- Joins one end of a pool cleaner's floating handle tube to the pin that it swings on.
- Datum: the pin's axis at the arm's outer face; y toward the tube, depth measured inward to the cleaner.
- Pin: 8 mm, running right through. A snap hook and washer sit on it outside the face.
- Tube: PVC, 48.3 mm outside, parallel to the pin at y 143. The joint must be watertight, as the air in the tube keeps the handle afloat.
- The bracket behind the pin has its face at depth 30 mm and reaches up to y 20 when the arm is upright. Its far end is 91 mm to the side of the pin, and the arm swings across it. Above it, the cleaner's end wall is at depth 47 mm.
- Load: half of a 450 N lift, 225 N along the arm.
- Swung by hand through 180°; sun and chlorinated water.
- Yearly quantity 3,000.

The arm needs a tight socket at one end, a long bearing at the other and little weight between. ASA takes the sun and bonds to PVC with solvent cement.

It is a tapered shell, 57 mm wide round the tube and 34 mm round the pin, with a 3.3 mm face and a 13 mm rim. Beside the pin hole the face alone has about 25 x 3.3 mm, so 225 N gives under 3 MPa of plain tension. A gusset along the middle stiffens it between the two bosses. It has bending to take: if the pin bears at the inner end of its boss, the pull lies 21 mm off the middle of the arm's section. Halfway along, where the gusset is only 18 mm deep, 225 N x 21 mm puts about 14 MPa in its edge, a third of what ASA bears.

The socket is blind, so it closes the tube's end. It is moulded slightly small with draft, then milled to a straight 48.4 mm, 32.7 mm deep: a tapered bore would leave the cement a gap that varies. About 4 mm of wall stays round it.

The pin's boss is 25.5 mm deep. That keeps the arm from rocking on its pin and stays 4.5 mm clear of the bracket.

CAD program (CadQuery, mm):

```python
"""Handle arm."""

import math
import cadquery as cq

WALL = 3
DRAFT = 1
SEAT_DRAFT = 0.6
ARM_LENGTH = 143
ARM_HEAD_D, ARM_FOOT_D, ARM_RIM, ARM_SOCKET, ARM_BOSS = 57, 34, 13, 36, 25.5
ARM_DIMPLES, ARM_RIBS = (96, 110), (88, 96, 104)
SOCKET_BORE, SOCKET_FLOOR = 48.4, 3.3
PIN_D = 8


def tan(degrees):
    return math.tan(math.radians(degrees))


def polar(radius, degrees):
    return radius * math.cos(math.radians(degrees)), radius * math.sin(math.radians(degrees))


def boss(d, length, at, angle=SEAT_DRAFT):
    """A drafted round boss, d across at its root."""
    height = abs(length)
    way = cq.Vector(0, 0, math.copysign(1, length))
    cone = cq.Solid.makeCone(d / 2, d / 2 - height * tan(angle), height, cq.Vector(*at), way)
    return cq.Workplane(obj=cone)


def arm_outline(inset, z):
    head, foot = ARM_HEAD_D / 2 - inset, ARM_FOOT_D / 2 - inset
    slope = math.degrees(math.asin((head - foot) / ARM_LENGTH))
    low, high = polar(foot, -slope), polar(head, -slope)
    return (
        cq.Workplane("XY", origin=(0, 0, z))
        .moveTo(-low[0], low[1])
        .threePointArc((0, -foot), low)
        .lineTo(high[0], ARM_LENGTH + high[1])
        .threePointArc((0, ARM_LENGTH + head), (-high[0], ARM_LENGTH + high[1]))
        .close()
    )


def arm_moulding():
    """Its outer face is z = 0 and its pin is at the origin."""
    socket = ARM_LENGTH - ARM_HEAD_D / 2 + 2
    gusset = (  # deepest at the socket and at the pin
        cq.Workplane("YZ")
        .moveTo(9, -ARM_BOSS)
        .threePointArc((0.36 * ARM_LENGTH, -ARM_RIM - 5), (socket, 2 - ARM_SOCKET))
        .lineTo(socket, -WALL)
        .lineTo(6, -WALL)
        .lineTo(6, -ARM_BOSS)
        .close()
        .extrude(WALL, both=True)
        .intersect(
            cq.Workplane("XY", origin=(0, ARM_LENGTH / 2, 0))
            .rect(WALL, ARM_LENGTH)
            .extrude(-ARM_SOCKET, taper=SEAT_DRAFT)
        )
    )
    arm = (
        arm_outline(0, -ARM_RIM)
        .extrude(ARM_RIM, taper=DRAFT)
        .faces(">Z")
        .edges()
        .fillet(3.5)
        .cut(arm_outline(WALL + 0.3, -ARM_RIM).extrude(ARM_RIM - 3.3, taper=DRAFT))
        .union(boss(ARM_HEAD_D - 0.6, ARM_RIM - ARM_SOCKET, (0, ARM_LENGTH, -ARM_RIM)))
        .union(boss(ARM_HEAD_D - 0.6, ARM_RIM - WALL, (0, ARM_LENGTH, -ARM_RIM), -SEAT_DRAFT))
        .union(boss(PIN_D + 8.5, WALL - ARM_BOSS, (0, 0, -WALL)))
        .union(gusset)
    )
    for y in ARM_RIBS:
        half = (ARM_FOOT_D + (ARM_HEAD_D - ARM_FOOT_D) * y / ARM_LENGTH) / 2 - 2
        arm = arm.union(
            cq.Workplane("XY", origin=(0, y, -WALL))
            .rect(2 * half, 1.8)
            .extrude(WALL + 1 - ARM_RIM, taper=SEAT_DRAFT)
        )
    for y in ARM_DIMPLES:
        arm = arm.cut(boss(3.5, -1.2, (0, y, 0), 5))
    return arm.cut(boss(PIN_D + 0.9, ARM_BOSS, (0, 0, -ARM_BOSS)))


result = arm_moulding().cut(  # bored for solvent cement
    cq.Workplane("XY", origin=(0, ARM_LENGTH, -ARM_SOCKET))
    .circle(SOCKET_BORE / 2)
    .extrude(ARM_SOCKET - SOCKET_FLOOR)
)
```
